- Guides and seals the hand-pump plunger of a hydraulic jack.
- Datum: top face of the valve block, heights upward, on the plunger's axis.
- Block: M24 × 1.5 thread down to −14.5 mm, flat floor at −17.5 mm with a copper ring 18 × 22 × 1.5 mm on it.
- Under the barrel lies a loose 6 mm valve ball, 4.7 mm off the axis, which must stay in the block while oil passes both ways.
- Plunger: 13.93 mm across. Its end moves between 14 and −12 mm and must be stopped there at the bottom, where its 24 mm head is at 49 mm.
- Seals: O-ring of 2.5 mm cord with a 1.2 mm back-up ring; wiper 14 × 20 × 3 mm.
- Tank wall 23 mm from the axis.
- Pressure 81 MPa; wet grit above. 1,500 a year.

Hexagon bar of C45, 27 mm across flats, gives the spanner its grip without milling, and its corners clear the tank by 7 mm. Everything else is turned and bored in line.

The barrel's foot presses on the copper ring. A round shoulder below the hexagon starts 1.5 mm above the block, so the ring is crushed before the shoulder can touch. The 14 mm bore ends in a floor at −12 mm, which stops the plunger. A 4 mm hole in that floor passes the oil but not the 6 mm ball.

The top is at 47 mm, 2 mm below the plunger's head at the bottom of the stroke. The seal groove lies high, at 34 mm, so about 20 mm of plunger is still below it at the top of the stroke. The groove is 18 mm across, and there the hoop stress is highest: 211 MPa. Above it the wiper sits in its own recess behind a 1.5 mm lip. The outside is painted.

CAD program (OpenSCAD, mm):

```openscad
// Pump barrel, on the plunger's axis. The brief's datum, the top face of the valve block, is at z = 62.

$fn = 96;

BLOCK_TOP = 62;
BACKED_W = 4.6;
PLUNGER_D = 14;
BARREL_AF = 27;
BARREL_Z = [46, 70, 109];
PUMP_SEAL_Z = 96;
WELL = [24, 1.5, 14.5];
BARREL_FLOOR = BARREL_Z[0] + 4;
WIPER = [20, 3];
BARREL_GAP = 1.5;  // the gap under the shoulder lets the copper ring be crushed
WIPER_LIP = [17.5, 1.5];
eps = 0.01;

base = BARREL_Z[0];
shoulder = BARREL_Z[1];
top = BARREL_Z[2];
corners = BARREL_AF / cos(30) + 0.2;
nose = WELL[0] - 2.4;
lip = top - WIPER_LIP[1];

// (diameter, z) points of the outside
outline = [
    [0, base],
    [nose - 0.6, base],
    [nose, base + 0.3],
    [nose, base + 4],
    [WELL[0], base + 5.2],
    [WELL[0], BLOCK_TOP - 2.5],
    [nose, BLOCK_TOP - 2.5],
    [nose, BLOCK_TOP + BARREL_GAP],
    [BARREL_AF - 0.4, BLOCK_TOP + BARREL_GAP],
    [BARREL_AF - 0.4, shoulder],
    [corners, shoulder + 1.5],
    [corners, top - 1.5],
    [BARREL_AF - 1, top],
    [0, top],
];

// Cylinder of diameter d standing on height z.
module disc(d, z, height) {
    translate([0, 0, z])
        cylinder(d = d, h = height);
}

module hexagon() {
    cylinder(d = BARREL_AF / cos(30), h = top, $fn = 6);
}

module barrel() {
    difference() {
        intersection() {
            rotate_extrude()
                polygon([for (p = outline) [p[0] / 2, p[1]]]);
            hexagon();
        }
        // plunger bore, with the inlet through its floor
        disc(PLUNGER_D, BARREL_FLOOR, top - BARREL_FLOOR + eps);
        disc(4, base - eps, BARREL_FLOOR - base + 2 * eps);
        // pump seal groove
        disc(PLUNGER_D + 4, PUMP_SEAL_Z, BACKED_W);
        // wiper seat and the lip over it
        disc(WIPER[0], lip - WIPER[1], WIPER[1]);
        disc(WIPER_LIP[0], lip - eps, WIPER_LIP[1] + 2 * eps);
    }
}

barrel();
```
